A mower's front castor hangs under a hollow nose that is welded to the frame's front rail. Design the upright wall that closes the nose round its free sides and ties its floor to its roof. Both plates share one outline: 530 mm wide at the rail, 164 mm at the tip, 240 mm long, straight between, with the tip corners rounded to 6 mm. The gap between them is 39 mm. The castor pushes up on the floor 180 mm ahead of the rail, with 1 kN at rest and 3 kN over bumps. The machine works outdoors in wet grass. Twenty are needed a year.

Three separate walls would need two more corner welds at the tip, where the nose gets knocked. One 3 mm S235 strip, 39 mm high, does the job with two bends of 53°. It is laser-cut and folded.

The wall mainly carries shear between floor and roof. At 3 kN, shared by two sides, that is 1500 / (39 x 3) = 13 MPa, so 3 mm is set by easy welding to the plates and not by strength.

The inside bend radius is 3 mm, which makes 6 mm outside and follows the plates' corners. The strip's ends are cut square. Because the sides splay by 37°, only their inner edges touch the rail, and the outer edges stand 1.8 mm short. That leaves an open groove for the weld and saves a bevel cut.

The part in FreeCAD (millimetres):

```python
"""Nose wall."""

import math
import FreeCAD as App
import Part
from FreeCAD import Vector

RAIL_H = 50
NOSE_ROOT, NOSE_TIP, NOSE_L, NOSE_T, NOSE_FLOOR_T = 530, 164, 240, 3, 8

NOSE_PLAN = [(-NOSE_ROOT / 2, 0), (-NOSE_TIP / 2, -NOSE_L), (NOSE_TIP / 2, -NOSE_L), (NOSE_ROOT / 2, 0)]

splay = math.atan((NOSE_ROOT - NOSE_TIP) / 2 / NOSE_L)
short = NOSE_T * math.sin(splay)  # the square ends meet the rail with their inner edges
root = NOSE_ROOT / 2 - short * math.tan(splay)
height = RAIL_H - NOSE_T - NOSE_FLOOR_T

inner_root = root - NOSE_T * math.cos(splay)
inner_tip = NOSE_TIP / 2 - NOSE_T * math.cos(splay) / (1 + math.sin(splay))
outer = [(-root, -short), *NOSE_PLAN[1:3], (root, -short)]
inner = [(inner_root, 0), (inner_tip, NOSE_T - NOSE_L), (-inner_tip, NOSE_T - NOSE_L), (-inner_root, 0)]
points = [Vector(x, y, 0) for x, y in outer + inner]
part = Part.Face(Part.makePolygon(points + points[:1])).extrude(Vector(0, 0, height))


def bend_edges(shape, y):
    """The upright edges at the given y."""
    return [e for e in shape.Edges
            if abs(e.CenterOfMass.z - height / 2) < 1e-3 and abs(e.CenterOfMass.y - y) < 1e-3]


# every bend has the inside radius NOSE_T
part = part.makeFillet(NOSE_T, bend_edges(part, NOSE_T - NOSE_L))
part = part.makeFillet(2 * NOSE_T, bend_edges(part, -NOSE_L))

result = part
Part.show(result)
```
